Hinge pin for the swinging side arm of a paving clamp. Two such pins carry each arm.
- The arm has two 6 mm plates, 36 mm apart inside, with holes of 20.2 mm.
- Between them, in the middle, sits the fixed bracket's bush: bore 20 mm, length 25 mm.
- A 3 mm steel flag with a 20.2 mm hole lies on the outer face of one plate and is screwed to it. The pin is joined to this flag, so it turns with the arm.
- The arm swings 156 degrees with every layer laid.
- Worst load on one pin is 9 kN, when the arm presses the stones together.
- Sand and rain reach the joint. The pin must draw out to one side for service.
- 1,200 a year.

Since the flag holds the pin to the arm, all the rubbing happens in the bush, and the pin needs a hard, smooth surface there. It is turned from tempered 42CrMo4, which scores less in grit than plain steel.

The diameter is 19.94 mm, for a running fit in the 20 mm bush. The 9 kN comes on over 25 mm and is carried by plates 42 mm apart between centres. That makes 66 N m, or about 85 MPa in bending; the bush sees 9,000 / (20 x 25) = 18 MPa.

The pin is 53 mm long. It passes both plates and stands 1 mm beyond the far one, where a chamfer helps it in. At the other end it stands 1 mm out of the flag, also chamfered, to make room for the weld. This steel hardens if it cools fast, so it is welded warm.

CAD program (CadQuery, mm):

```python
"""Arm pin."""

import cadquery as cq

ARM_GAP = 36
ARM_T = 6
PIN_D = 20
FLAG_T = 3

grip = ARM_GAP + 2 * ARM_T

r = PIN_D / 2 - 0.03
result = (
    cq.Workplane("XY", origin=(0, 0, -grip - 1))
    .circle(r)
    .extrude(grip + FLAG_T + 2)
    .faces("<Z or >Z")
    .edges()
    .chamfer(1)
)
```
